Behind the calf of an ankle trainer, a control board shares a small space with a swinging actuator. One part must separate them and carry both the board and the rear cover. Distances run back from the calf support's rear face and up from its bottom edge; sideways from the middle.
- The actuator reaches 19 mm to the right of the middle; the board goes to the right of that.
- Board: 58 x 56 mm, four M3 standoffs on a 48 mm square, centred 44 back and 55 up.
- Calf support: slots for 10 mm tabs at 35 and 65 up, 21 to 24 to the right.
- A shelf's top face lies 22 up. A 12 mm bar crosses 8 back and 81 up.
- Cover: inner face 77 back, M3 screws 11 either side of the middle at 34 and 69 up; its lid rests 87 up.
- Fully reclined, the calf frame lies on two 8 mm pads on the plastic cover's back, 18 either side of the middle and 79 up. The cover needs backing there.
- Light loads, but it's high on the machine, so keep it light.
- 2,000 a year.

One bent sheet does all three jobs: a wall between board and actuator, and a flange across the back for the cover. It is 3 mm aluminium 5052-H32, laser-cut, folded once and tapped M3, which gives six turns of thread without inserts. The two rear standoff holes, 68 mm back, are drilled after folding: the bend starts at 71, only 1.75 mm from the edge of a 2.5 mm tapping hole, and would pull a hole cut earlier out of round.

The wall stands 21 to 24 mm right of the middle, 2 mm clear of the actuator's side. Two tabs, 1.5 mm proud, place it in the calf support before welding. It rises from the shelf at 22 mm to the lid at 87, so it also props the lid. Its upper front corner is cut away with a 6.3 mm radius, because the 12 mm bar passes there with 0.3 mm to spare.

The flange is 51 mm wide and runs behind the actuator to 27 mm left of the middle, so all four cover screws find their threads in it. It also backs the cover behind the two rest pads, which reach 22 mm out and 83 up, except for the outer half of the right one: from 18 mm out the bend curves away from the cover. With 100 N on that pad, 50 N press there, on average 1.7 mm beyond the flat; over 8 mm of the cover's 2 mm ABS that is 85 / 5.3 = 16 MPa, and ABS yields at about 40. If 100 N came on the left pad alone, 39 mm from the wall, and only 30 mm of the flange's height carried it, the stress would be 3900 / 45 = 87 MPa; 5052-H32 yields at about 190. It stops at 85 mm up, 2 mm under the lid, where the cover has its bend.

The part in build123d (millimetres):

```python
"""Bulkhead. Shuts the control box off from the actuator, and carries the board and the cover.

x runs back and y up, from the brief's datums; z runs left from the wall's right face, which stands 24 mm right of the middle.
"""

from build123d import *

TIE_AT = (8, 81)
TIE_D = 12
TIE_PLAY = 0.3
BOX_T = 3
COVER_T = 2
COVER_R = 2
COVER_BACK = 79
COVER_LOW = 19
LID_REST = TIE_AT[1] + TIE_D / 2
FLANGE_BACK = COVER_BACK - COVER_T
SHELF_TOP = COVER_LOW + BOX_T
BULKHEAD_X, FLANGE_X, FLANGE_R = 24, 27, 3  # the bulkhead stands on the right; its rear flange carries the cover
HANGER_TABS = (35, 65)
TAB_L = 10
TAB_H = 1.5
COVER_SCREW_X = 11
COVER_SCREWS = (34, 69)
BOARD_AT = (44, 55)
BOARD_HOLES = (48, 48)


def outline(corners):
    """A flat face through corners (u, v, radius)."""
    with BuildSketch(mode=Mode.PRIVATE) as sketch:
        with BuildLine():
            Polyline(*[corner[:2] for corner in corners], close=True)
        make_face()
        for u, v, radius in corners:
            if radius:
                fillet(sketch.vertices().sort_by_distance((u, v, 0))[0], radius)
    face = sketch.face()
    return face if face.normal_at().Z > 0 else -face


STANDOFFS = [(BOARD_AT[0] + u * BOARD_HOLES[0] / 2, BOARD_AT[1] + v * BOARD_HOLES[1] / 2) for u in (-1, 1) for v in (-1, 1)]

bend, reach, notch = FLANGE_BACK - BOX_T - FLANGE_R, BULKHEAD_X + FLANGE_X, TIE_D / 2 + TIE_PLAY
low_top, tie_back, tie_under = LID_REST - COVER_R, TIE_AT[0] + notch, TIE_AT[1] - notch
wall = [(0, SHELF_TOP, 0), (bend - 1, SHELF_TOP, 0), (bend - 1, low_top, 0), (bend - 3, LID_REST, 2), (tie_back, LID_REST, 1), (tie_back, tie_under, notch), (0, tie_under, 0)]
flange = [(bend - 1, 0, 0), (FLANGE_BACK, 0, FLANGE_R + BOX_T), (FLANGE_BACK, reach, 0), (FLANGE_BACK - BOX_T, reach, 0), (FLANGE_BACK - BOX_T, BOX_T, FLANGE_R), (bend - 1, BOX_T, 0)]
with BuildPart() as plate:
    with BuildSketch():
        add(outline(wall))
        with Locations(*[(0, up) for up in HANGER_TABS]):
            Rectangle(2 * TAB_H, TAB_L)
    extrude(amount=BOX_T)
    with Locations(*STANDOFFS):
        Hole(3 / 2)  # M3
    extrude(Plane.XZ.offset(-low_top) * outline(flange), low_top - SHELF_TOP)
    fillet(plate.edges().filter_by(Axis.X).group_by(Axis.Z)[-1], 3)
    with BuildSketch(Plane.YZ.offset(FLANGE_BACK)):
        with Locations(*[(up, BULKHEAD_X + side * COVER_SCREW_X) for side in (1, -1) for up in COVER_SCREWS]):
            Circle(3 / 2)  # M3
    extrude(amount=-BOX_T, mode=Mode.SUBTRACT)

result = plate.part
```
